- Output member of a small servo: driven by the last pinion, it turns the arm and the angle sensor.
- Datum: the case's top face round the shaft, Z up, X along the case, away from the motor.
- Pinion: 8 teeth, module 0.2, 25°, profile shift +0.45, 3.0 mm away, Z -4.65 to -1.60.
- Another gear ends below at Z -4.43.
- Case bearing: Ø3.14, Z -0.7 to 0. Ceiling at Z -0.8, room Ø5.0.
- Stop pad: from 123° to 237°, underside at Z -1.46. Travel 105° each way.
- Sensor shaft: steel, Ø0.6 with a flat 0.2 mm from its axis that faces X at mid-travel, ending at Z -2.6. It runs in a Ø0.62 hole in the case below and carries the gear's lower end.
- Arm: socket with 28 serrations for Ø3.1, seating at Z 1.9 with room for a nose 0.5 high; fixed by a 1.0 mm screw that reaches down to Z 0.
- 10.6 mN·m at stall; -10 to 50 °C.
- 300,000 a year.

One moulding does it all, because a joint between wheel and shaft would have to carry the full 10.6 mN·m. Acetal suits both the sliding journal and the teeth, which take 10.6 / 2.2 = 4.8 N.

The wheel has 22 teeth and is 2.75 mm thick, with full-round roots. Above it come a Ø3.1 journal with 0.04 mm of play, the serrations, and a short nose where the arm's screw enters.

A lug, 36° wide and 0.7 mm high, stands on the wheel's top face and meets the pad at 105° each way. The stop needs no extra piece.

The sensor's shaft enters a blind hole from below, 0.02 mm tight, with a matching flat. The hole's floor sets the depth of the press. The screw's 0.8 mm pilot comes from above. It is 3.9 mm deep, which leaves 1.1 mm of solid acetal between the two holes.

CAD program (FreeCAD, mm):

```python
"""Output gear. z = 0 is the wheel's underside, at Z -4.35 in the brief; the heights among the constants count from the servo's base, 15.8 mm below the brief's datum."""

import math
import FreeCAD as App
import Part
from FreeCAD import Vector

LEAD_IN = 0.1
STEP_TOP = 15.8
STAGES = [(0.12, 10, 26, 0.85, 0.65), (0.15, 9, 31, 0.8, 0.5), (0.15, 10, 30, 0.75, 0.65), (0.2, 8, 22, 0.75, 1.3), (0.2, 8, 22, 0.7, 2.75)]
PRESSURE_ANGLE, TIP_LAND = 25, 0.25  # the pinions' land in modules
SHIFTS = [0.3, 0.3, 0.35, 0.28, 0.45]  # in modules; the last gives the nylon pinion a thicker tooth than the acetal wheel
BACKLASH, ROOT_GAP = 0.015, 0.03
LOADED_STAGES = (2, 3, 4)  # the last three, whose roots are full round
LOWEST_WHEEL = 8.1
LAYER_GAP = 0.3
CENTRES = [m * (pinion + wheel) / 2 for m, pinion, wheel, _, _ in STAGES]
LAYERS = [LOWEST_WHEEL + sum(stage[4] + LAYER_GAP for stage in STAGES[1:k]) for k in (2, 1, 2, 3, 4)]
GATES, GATE_POCKET_D, GATE_POCKET_DEPTH, GATE_RIM = 3, 0.55, 0.1, 0.25  # in a ring, so that the wheels shrink round
PRESS = 0.02
SPLINE_D, SPLINE_ROOT, SPLINE_TEETH, SPLINE_TOP, SPLINE_CHAMFER = 3.1, 2.92, 28, 17.7, 0.15
TIP_D = 2.1
TIP_L = 0.5
LUG_ANGLE, LUG_R, LUG_H = 36, 2.3, 0.7
HORN_PILOT_D, HORN_PILOT_L = 0.8, 3.9
POT_SHAFT_D = 0.6
POT_FLAT = 0.2
POT_SHAFT_TOP = 13.2
HORN_SCREW_D = 1.0
HORN_SINK_ANGLE = 82


def polar(radius, degrees):
    return Vector(radius * math.cos(math.radians(degrees)), radius * math.sin(math.radians(degrees)), 0)


def level(z):
    return Vector(0, 0, z)


def line(start, end):
    return Part.LineSegment(start, end).toShape()


def arc(start, middle, end):
    return Part.Arc(start, middle, end).toShape()


def half_tooth(module, count, shift, r):
    """Half the angle that an involute tooth covers at that radius; under the base circle its flanks are radial."""
    alpha, involute = math.radians(PRESSURE_ANGLE), lambda a: math.tan(a) - a
    thickness = math.pi / 2 + 2 * shift * math.tan(alpha) - BACKLASH / module / 2
    return math.degrees(thickness / count + involute(alpha) - involute(math.acos(min(1, module * count / 2 * math.cos(alpha) / r))))


def pinion_radius(stage):
    """A pinion's teeth are as long as their land allows."""
    module, count, _, _, _ = STAGES[stage]
    tip_r = module * (count / 2 + 1 + SHIFTS[stage])
    while 2 * tip_r * math.radians(half_tooth(module, count, SHIFTS[stage], tip_r)) < TIP_LAND * module:
        tip_r -= module / 100
    return tip_r


def wheel_radius(stage):
    module, _, count, addendum, _ = STAGES[stage]
    return module * (count / 2 + addendum)


def wheel_root(stage):
    return CENTRES[stage] - pinion_radius(stage) - ROOT_GAP


def base_radius(module, count):
    return module * count / 2 * math.cos(math.radians(PRESSURE_ANGLE))


def knee_radius(module, count, shift, root_r):
    """Where the root, one round that is tangent to both flanks of a gap, runs into them."""
    base_r, half_gap = base_radius(module, count), lambda r: math.radians(180 / count - half_tooth(module, count, shift, r))
    centre_r = root_r / (1 - math.sin(half_gap(base_r)))
    if centre_r * math.cos(half_gap(base_r)) < base_r:  # on the radial part of the flanks
        return centre_r * math.cos(half_gap(base_r))
    while root_r + base_r * half_gap(centre_r) - centre_r > module / 1000:
        centre_r = root_r + base_r * half_gap(centre_r)
    return math.hypot(base_r, math.sqrt(centre_r ** 2 - base_r ** 2) - (centre_r - root_r))


def teeth(module, count, shift, root_r, tip_r, full_round):
    """Involute spur teeth with round roots, the first on +X."""
    knee_r = knee_radius(module, count, shift, root_r) if full_round else root_r + ROOT_GAP
    foot_r = max(base_radius(module, count), knee_r)
    flank = [(r, half_tooth(module, count, shift, r)) for r in (foot_r, (foot_r + tip_r) / 2, tip_r)]
    foot, step, edges = flank[0][1], 360 / count, []
    for k in range(count):
        rise = [polar(r, k * step - half) for r, half in flank]
        fall = [polar(r, k * step + half) for r, half in reversed(flank)]
        root = [polar(knee_r, k * step + foot), polar(root_r, (k + 0.5) * step), polar(knee_r, (k + 1) * step - foot)]
        edges += [arc(*rise), line(rise[-1], fall[0]), arc(*fall)]
        if foot_r > knee_r:
            edges += [line(fall[-1], root[0]), arc(*root), line(root[-1], polar(foot_r, (k + 1) * step - foot))]
        else:
            edges.append(arc(*root))
    return Part.Face(Part.Wire(edges))


def wheel_teeth(stage):
    module, _, count, _, _ = STAGES[stage]
    return teeth(module, count, -SHIFTS[stage], wheel_root(stage), wheel_radius(stage), stage in LOADED_STAGES)


def serration():
    """Round ridges and flutes in turn."""
    step, mean = 180 / SPLINE_TEETH, (SPLINE_D + SPLINE_ROOT) / 4
    crests = [(SPLINE_ROOT if k % 2 else SPLINE_D) / 2 for k in range(2 * SPLINE_TEETH)]
    return Part.Face(Part.Wire([arc(polar(mean, (k - 0.5) * step), polar(r, k * step), polar(mean, (k + 0.5) * step)) for k, r in enumerate(crests)]))


def sector(radius, middle, angle):
    centre = Vector(0, 0, 0)
    rim = [polar(radius, middle + f * angle / 2) for f in (-1, 0, 1)]
    return Part.Face(Part.Wire([line(centre, rim[0]), arc(*rim), line(rim[2], centre)]))


def gate_ring(stage):
    """Where a wheel's gates lie, each in a pocket that keeps its scar under the face."""
    return [polar(wheel_root(stage) - GATE_RIM - GATE_POCKET_D / 2, k * 360 / GATES) for k in range(GATES)]


face, journal, spline = STAGES[4][4], STEP_TOP - LAYERS[4], SPLINE_TOP - LAYERS[4]
gear = wheel_teeth(4).extrude(level(face))
gear = gear.fuse(sector(LUG_R, 0, LUG_ANGLE).translated(level(face)).extrude(level(LUG_H)))  # stop lug
gear = gear.fuse(Part.makeCylinder(SPLINE_D / 2, journal)).removeSplitter()
gear = gear.fuse(serration().translated(level(journal)).extrude(level(spline - journal)))

corner = Vector(SPLINE_D / 2, 0, spline)
chamfer = Part.makePolygon([
    corner + Vector(-SPLINE_CHAMFER, 0, 0),
    corner + Vector(LEAD_IN, 0, 0),
    corner + Vector(LEAD_IN, 0, -SPLINE_CHAMFER - LEAD_IN),
    corner + Vector(-SPLINE_CHAMFER, 0, 0),
])
gear = gear.cut(Part.Face(chamfer).revolve(Vector(0, 0, 0), Vector(0, 0, 1), 360))
gear = gear.fuse(Part.makeCone(TIP_D / 2 + LEAD_IN, TIP_D / 2 - LEAD_IN, TIP_L, level(spline)))

top = spline + TIP_L
sink = HORN_SCREW_D / 2 / math.tan(math.radians(HORN_SINK_ANGLE / 2))
gear = gear.cut(Part.makeCylinder(HORN_PILOT_D / 2, HORN_PILOT_L, level(top - HORN_PILOT_L)))
gear = gear.cut(Part.makeCone(0, HORN_SCREW_D / 2, sink, level(top - sink)))

# The potentiometer's shaft stops on the floor of a blind hole, whose flat drives it
pot_depth = POT_SHAFT_TOP - LAYERS[4]
pot_hole = Part.makeCylinder((POT_SHAFT_D - PRESS) / 2, pot_depth)
pot_hole = pot_hole.cut(Part.makeBox(POT_SHAFT_D, POT_SHAFT_D, pot_depth, Vector(POT_FLAT - PRESS / 2, -POT_SHAFT_D / 2, 0)))
gear = gear.cut(pot_hole)
gear = gear.cut(Part.makeCone(POT_SHAFT_D / 2 + LEAD_IN / 2, POT_FLAT - LEAD_IN / 2, POT_SHAFT_D / 2 - POT_FLAT + LEAD_IN))
for gate in gate_ring(4):
    gear = gear.cut(Part.makeCylinder(GATE_POCKET_D / 2, GATE_POCKET_DEPTH, gate))

result = gear
Part.show(result)
```
